Each side of an exoskeleton's hip frame has a member that runs from the hip drive back round the wearer's flank. Forty a year are needed, and one design should serve both sides.

Datum: x forward from the hip axis, y outward from the machine's middle, z from the frame's mid-height.
- Flank: outer face at y = 194. The drive's block clamps outside and an upright inside, by four M5 screws at x = -43 and -25, z = ±9.
- The hip must also set 18 mm nearer the back, and 18 or 36 mm further from it.
- Rear: the part lies against a cross bar's front face at x = -192. That bar's slots take M5 screws from y = 126 to 166, at z = ±9. Setting range: 10 mm inward to 30 mm outward.
- A handle on one M8 screw at x = -157 takes 300 N upward, up to 80 mm outboard.
- A stop for the drive's block, an M5 x 6 button screw, sits on the flank's outer face at x = -96, z = 0.
- Hip torque: 60 N m, reversing.

An L in one piece avoids a joint at the corner, where the hip's torque turns from bending into twist. The long leg's section is 8 x 40 mm, and through a pair of holes it sees 34 MPa from 60 N m. The short leg is 12 x 40 mm, because the wide settings leave the pair of holes at y = 156 empty in the twisted length. At 8 mm thick its full section would twist at 60,000 / (0.29 x 40 x 8²) = 81 MPa, but the shear through those holes would be 60,000 / (0.29 x 29 x 8²) = 111 MPa even before the holes' edges concentrate it, and 7075-T6 endures only about 90 MPa of reversing shear. At 12 mm the same sums give 60,000 / (0.27 x 40 x 12²) = 38.6 MPa in the full section and 60,000 / (0.27 x 29 x 12²) = 53 MPa through the holes, with at most 4 x 38.6 = 154 MPa of tension at their edges, where the alloy endures about 160 MPa, reversing.

The extra 4 mm lies on the short leg's front, so its rear face still meets the cross bar at x = -192. I ask the cross bar's designer for M5 x 30 screws here in place of M5 x 25: 8 mm of cross bar, 12 mm of leg and a 6.2 mm lock nut take 26.2 mm.

Five pairs of 5.5 mm holes, 18 mm apart, give the four depth settings, and shallow ticks on both edges mark them. Three pairs in the short leg, at 116, 136 and 156 mm, let the screws move inward by one pair for the wide settings. There is also a 9 mm hole for the handle and an M5 thread at x = -96.

The corner is only 10 mm in radius inside, which clears the 24 mm washer under the handle's nut by 1 mm. 7075-T6 would crack if bent that tightly, so I mill the L on edge from plate and drill both legs in a jig. It is symmetrical about mid-height, so turned over it fits the other side.

CAD program (CadQuery, mm):

```python
"""Side bar."""

import cadquery as cq

INNER_FACE = {"hip": 185, "knee": 155, "ankle": 135}  # from the middle to the heads of each drive's hub screws
CLEAR = {3: 3.4, 4: 4.5, 5: 5.5, 8: 9}
HOUSING_Z = 9
TICK_DEEP = 0.3
FRAME_H = 40
SIDE_T = 8
SHORT_LEG_T = 12  # it takes the hip's torque as twist, past a pair of empty holes in the wide settings
SIDE_FRONT = 26
SIDE_BACK = -192
SIDE_END_Y = 107
SIDE_INNER_R, SIDE_OUTER_R = 10, 20  # the inner one clears the washer under the handle's nut
SIDE_Y = INNER_FACE["hip"] + HOUSING_Z  # outer face
FRAME_ROWS, DEPTH_HOLES, WIDTH_HOLES, DEPTH_STOP_X = (-9, 9), (-61, -43, -25, -7, 11), (116, 136, 156), -96
DEPTH_TICK_D, DEPTH_TICK_L = 1.5, 4  # a tick at both edges marks each pair of holes
HANDLE_X = -157

SIDE_INSIDE = [(SIDE_FRONT, SIDE_Y - SIDE_T), (SIDE_BACK + SHORT_LEG_T, SIDE_Y - SIDE_T), (SIDE_BACK + SHORT_LEG_T, SIDE_END_Y)]
SIDE_OUTSIDE = [(SIDE_FRONT, SIDE_Y), (SIDE_BACK, SIDE_Y), (SIDE_BACK, SIDE_END_Y)]
SIDE_HOLES = [([(x, z) for x in DEPTH_HOLES for z in FRAME_ROWS], CLEAR[5]), ([(HANDLE_X, 0)], CLEAR[8]), ([(DEPTH_STOP_X, 0)], 5)]
DEPTH_TICKS = [(x, SIDE_Y + DEPTH_TICK_D / 2 - TICK_DEEP) for x in DEPTH_HOLES]
CORNER_HOLES = [(y, z) for y in WIDTH_HOLES for z in FRAME_ROWS]

bar = (
    cq.Workplane("XY")
    .polyline([*SIDE_INSIDE, *SIDE_OUTSIDE[::-1]])
    .close()
    .extrude(FRAME_H / 2, both=True)
    .edges(cq.selectors.NearestToPointSelector((*SIDE_INSIDE[1], 0)))
    .fillet(SIDE_INNER_R)
    .edges(cq.selectors.NearestToPointSelector((*SIDE_OUTSIDE[1], 0)))
    .fillet(SIDE_OUTER_R)
)

for points, d in SIDE_HOLES:
    bar = bar.cut(cq.Workplane("XZ", origin=(0, SIDE_Y, 0)).pushPoints(points).circle(d / 2).extrude(SIDE_T))

bar = bar.cut(cq.Workplane("YZ", origin=(SIDE_BACK, 0, 0)).pushPoints(CORNER_HOLES).circle(CLEAR[5] / 2).extrude(SHORT_LEG_T))

for way in (-1, 1):
    bar = bar.cut(
        cq.Workplane("XY", origin=(0, 0, way * FRAME_H / 2))
        .pushPoints(DEPTH_TICKS)
        .circle(DEPTH_TICK_D / 2)
        .extrude(-way * DEPTH_TICK_L)
    )

result = bar
```
